The lid of an eight-arm drone's hub ties the arm blocks together and carries the electronics outdoors; we need 150 a year. From its centre, nose toward -y, the blocks lie at 22.5° and every 45°, 32 mm wide and reaching out to 167 mm, with M3 threads at radii 124, 144 and 164 mm, 13 mm either side; each pulls outward with up to 900 N, and its 6 mm wide release lever comes up between radii 146 and 155.5 mm. Wall panels 1.5 mm thick, outer faces 144 mm out, put two 8 mm tabs each into the lid, 22.5 mm off centre; posts stand at (±54, ±54), a canopy 178 mm across, its corners cut off at 45°, screws down at (±92.5, ±55.5) with M3, boards use M3 on 30.5 and 45 mm squares, antenna masts use M2 on 17 mm squares at (0, ±127) and (-127, 0), and wires must pass both under the canopy and beside the masts.

The pull of an arm runs in the plane of this lid, so a flat sheet suits it. I rout it from 2 mm carbon-fibre epoxy sheet. Phenolic laminate is the wrong sheet for outdoors: its paper or cotton filler can take up a percent or more of water in a day and swell, and at about 7 GPa it has roughly a seventh of the stiffness of woven carbon, as which the frame is sold. Carbon conducts, so the boards stand clear of it on 6 mm nylon spacers; it also corrodes bare aluminium in the wet, so the arm blocks are anodised. Six M3 screws hold each block. The outer pair has only 1.4 mm of laminate outside it, so I count on the other four: 900 / (4 x 3 x 2) = 38 MPa of bearing.

An octagon 292 mm across flats covers the panels, and an ear at each corner reaches 167 mm to cover the block's top and its outer pair of screws. Lever slots are 6.6 mm wide and tab slots 10.4 x 2 mm.

Under the canopy I open four hatches of 30 x 64 mm. They sit between the board holes and the canopy's walls, where fingers and wires need to get through and rain doesn't. Outside it, three openings of 14.5 x 7.5 mm lie next to the masts. The canopy's four holes are 4.2 mm and take pressed-in M3 nuts, because nobody can reach beneath the lid. There are also M3 holes at y = 113 and a few spare 2.2 mm holes.

CAD program (build123d, mm):

```python
"""Top plate."""

import math
from build123d import *

CLEAR = {2: 2.2, 2.5: 2.7, 3: 3.2}
ARMS = [22.5 + 45 * k for k in range(8)]  # azimuths; the nose is at 270
PLATE = 2  # carbon-fibre epoxy sheet; it conducts, so the boards stand on nylon spacers
HUB_FLAT = 146
TOP_EAR = 167
PANEL_FACE = 144
PANEL_T = 1.5
TAB_AT = 22.5
TAB_SLOT = (10.4, 2)
PORTS = [((0, 107), 0), ((0, -107), 0), ((-107, 0), 90)]
PORT = (14.5, 7.5)
MAST_AT, MAST_SQUARE, MAST_D = [(0, 127), (0, -127), (-127, 0)], 17, 2.2
MAST_HOLES = [(x + i * MAST_SQUARE / 2, y + j * MAST_SQUARE / 2) for x, y in MAST_AT for i, j in ((0, 0), (1, 1), (1, -1), (-1, 1), (-1, -1))]
MAST_HOLES += [(i * x, j * y) for x, y in ((122.5, 17), (133, 13.5)) for i in (1, -1) for j in (1, -1)]
AERIAL_HOLES = [(x, 113) for x in (-32.5, -25, 25, 32.5)]
BOARD_SQUARES = (30.5, 45)
BOARD_HOLES = [(i * s / 2, j * s / 2) for s in BOARD_SQUARES for i in (1, -1) for j in (1, -1)]
HATCH_R, HATCH = 56, (30, 64)  # wiring hatches under the canopy
POST_AT = [(i * 54, j * 54) for i in (1, -1) for j in (1, -1)]
CANOPY_SCREWS = [(i * 92.5, j * 55.5) for i in (1, -1) for j in (1, -1)]
NUT_HOLE = 4.2  # for the canopy's M3 broaching nuts
PIVOT_R = 170
BLOCK_W = 32
SCREW_ROW = 13
TOP_SCREWS = [(x, s * SCREW_ROW) for x in (-6, -26, -46) for s in (1, -1)]
TOP_SLOT = (-24.5, -13.5)
SLOT_W = 6.6


def turned(x, y, angle):
    c, s = math.cos(math.radians(angle)), math.sin(math.radians(angle))
    return x * c - y * s, x * s + y * c


def at_hinges(points):
    """Points about a pivot, repeated at every corner of the hub."""
    return [turned(PIVOT_R + x, y, a) for a in ARMS for x, y in points]


def rounded(corners):
    """A face through (x, y, corner radius)."""
    with BuildSketch() as sketch:
        Polygon(*[c[:2] for c in corners], align=None)
        for x, y, r in corners:
            if r:
                fillet(sketch.vertices().sort_by_distance((x, y, 0))[0], r)
    face = sketch.face()
    return face if face.normal_at().Z > 0 else -face


def drilled(points, d):
    """Holes through the current sketch."""
    with Locations(*points):
        Circle(d / 2, mode=Mode.SUBTRACT)


def hub_blank(ear, slot):
    """An octagon with an ear and a lever slot at each corner, and two tab slots on each side."""
    half = math.radians(22.5)
    root = (HUB_FLAT - BLOCK_W / 2 * math.sin(half)) / math.cos(half)
    corner = [(root, -BLOCK_W / 2, 6), (ear, -BLOCK_W / 2, 1.5), (ear, BLOCK_W / 2, 1.5), (root, BLOCK_W / 2, 6)]
    outline = rounded([(*turned(x, y, a), r) for a in ARMS for x, y, r in corner])
    with BuildSketch() as sketch:
        add(outline)
        with PolarLocations(PIVOT_R + sum(slot) / 2, 8, ARMS[0]):
            RectangleRounded(slot[1] - slot[0], SLOT_W, 0.8, mode=Mode.SUBTRACT)
        with PolarLocations(PANEL_FACE - PANEL_T / 2, 8), Locations((0, TAB_AT), (0, -TAB_AT)):
            SlotOverall(*TAB_SLOT, rotation=90, mode=Mode.SUBTRACT)
    return sketch.sketch


TOP_HOLES = {CLEAR[3]: at_hinges(TOP_SCREWS) + POST_AT + BOARD_HOLES + AERIAL_HOLES, MAST_D: MAST_HOLES, NUT_HOLE: CANOPY_SCREWS}

with BuildPart() as part:
    with BuildSketch():
        add(hub_blank(TOP_EAR, TOP_SLOT))
        for at, angle in PORTS:
            with Locations(at):
                RectangleRounded(*PORT, 0.8, rotation=angle, mode=Mode.SUBTRACT)
        with PolarLocations(HATCH_R, 4):
            RectangleRounded(*HATCH, 6, mode=Mode.SUBTRACT)
        for d, points in TOP_HOLES.items():
            drilled(points, d)
    extrude(amount=PLATE)

result = part.part
```
